This is the body of a wheel block that bolts to the end of a rail carriage. Datum: the axle's centre, 100 mm above the rail.

- The wheel is 200 mm in diameter and 110 mm wide over its hub. It goes in from below.
- A bearing cartridge enters from each side: spigot 89.96 mm in diameter and 25 mm long, flange 130 mm, four M10 screws on a 78 mm square. The two flange faces must sit 174.8 mm apart, because the bearings have only 0.2 mm of end float.
- The chassis flange, 180 mm high, meets it 139.7 mm from the axle with four M12 screws: 52 mm either side, 40 mm below and 80 mm above the axle.
- On the opposite wall, inside, hangs a rail scraper on two M6 screws, 70 mm apart and 55 mm below the axle.
- A welded lid closes the top.

The wheel load is 13 kN. We need 160 a year.

Rectangular S355 tube gives four walls without a weld. I saw 235 mm off 177.8 × 279.4 × 12.7 mm tube and stand it upright. Inside, 254 mm leaves 27 mm before and behind the wheel. The lower edge is 25 mm above the rail.

Tube width strays by more than the bearings' 0.2 mm of float, so each side gets a 133 mm spot face, 1.5 mm deep, milled to 174.8 mm. The 90 mm seats are bored from their own sides and then ground in line, with lead-ins for the spigots.

The wheel's 13 kN acts 140 mm from the chassis, or 1.8 kN·m. The two lower M12 screws take about 6 kN each, in threads through the full 12.7 mm wall. The scraper's holes are countersunk from outside. A window of 46 × 64 mm pierces both side walls above the seats.

The part in CadQuery (millimetres):

```python
"""Wheel housing. About the axle (X); its -Y wall is bolted to the chassis."""

import cadquery as cq

HOUSING_TUBE = (177.8, 279.4, 12.7, 25)
CLEAR = {6: 6.6, 8: 9, 10: 11, 12: 13.5, 14: 15.5, 16: 18, 20: 22}
LEAD = 1  # lead-in chamfers
RAIL_TOP = 250
WHEEL_D = 200
AXLE_Z = RAIL_TOP + WHEEL_D / 2
CHASSIS_Z = 275
FLANGE_BOLTS = [(x, z) for x in (-52, 52) for z in (35, 155)]  # from the chassis' underside
HOUSING_H = 235
HOUSING_DROP = AXLE_Z - CHASSIS_Z
HOUSING_WINDOW, HOUSING_WINDOW_Z = (46, 64, 10), 104
SEAT_D = 90
SPOT_FACE = (133, 1.5)  # milled to size, since the tube's own width strays by more than the bearings' end float
SEAT_X = HOUSING_TUBE[0] / 2 - SPOT_FACE[1]
CARTRIDGE_HOLES = 78
SCRAPER_HOLES = 70
SCRAPER_Z = 20
SINK_D = 13.44  # ISO 10642 M6


def pair(span, middle=0):
    return middle - span / 2, middle + span / 2


def tube(section, height):
    """A hollow bar, standing on the XY plane."""
    width, length, wall, radius = section
    outside = (
        cq.Workplane("XY")
        .box(width, length, height, centered=(True, True, False))
        .edges("|Z")
        .fillet(radius)
    )
    inside = (
        cq.Workplane("XY")
        .box(width - 2 * wall, length - 2 * wall, height, centered=(True, True, False))
        .edges("|Z")
        .fillet(radius - wall)
    )
    return outside.cut(inside)


width, length, wall, _ = HOUSING_TUBE
housing = tube(HOUSING_TUBE, HOUSING_H).translate((0, 0, -HOUSING_DROP))

window_width, window_height, window_radius = HOUSING_WINDOW
window = (
    cq.Workplane("XY")
    .box(2 * width, window_width, window_height)
    .edges("|X")
    .fillet(window_radius)
    .translate((0, 0, HOUSING_WINDOW_Z))
)
housing = housing.cut(window)

for plane, x in (("YZ", SEAT_X), ("ZY", -SEAT_X)):
    seat = cq.Workplane(plane, origin=(x, 0, 0))
    housing = (
        housing.copyWorkplane(seat)
        .circle(SPOT_FACE[0] / 2)
        .cutBlind(SPOT_FACE[1])
        .copyWorkplane(seat)
        .pushPoints([(0, 0)])
        .cskHole(SEAT_D, SEAT_D + 2 * LEAD, 90, depth=wall)
        .copyWorkplane(seat)
        .rarray(CARTRIDGE_HOLES, CARTRIDGE_HOLES, 2, 2)
        .hole(10, wall)
    )

housing = (
    housing.copyWorkplane(cq.Workplane("XZ", origin=(0, -length / 2, -HOUSING_DROP)))
    .pushPoints(FLANGE_BOLTS)
    .hole(12, wall)
    .copyWorkplane(cq.Workplane("ZX", origin=(0, length / 2, -HOUSING_DROP)))
    .pushPoints([(SCRAPER_Z, x) for x in pair(SCRAPER_HOLES)])
    .cskHole(CLEAR[6], SINK_D, 90, depth=wall)
)

result = housing
```
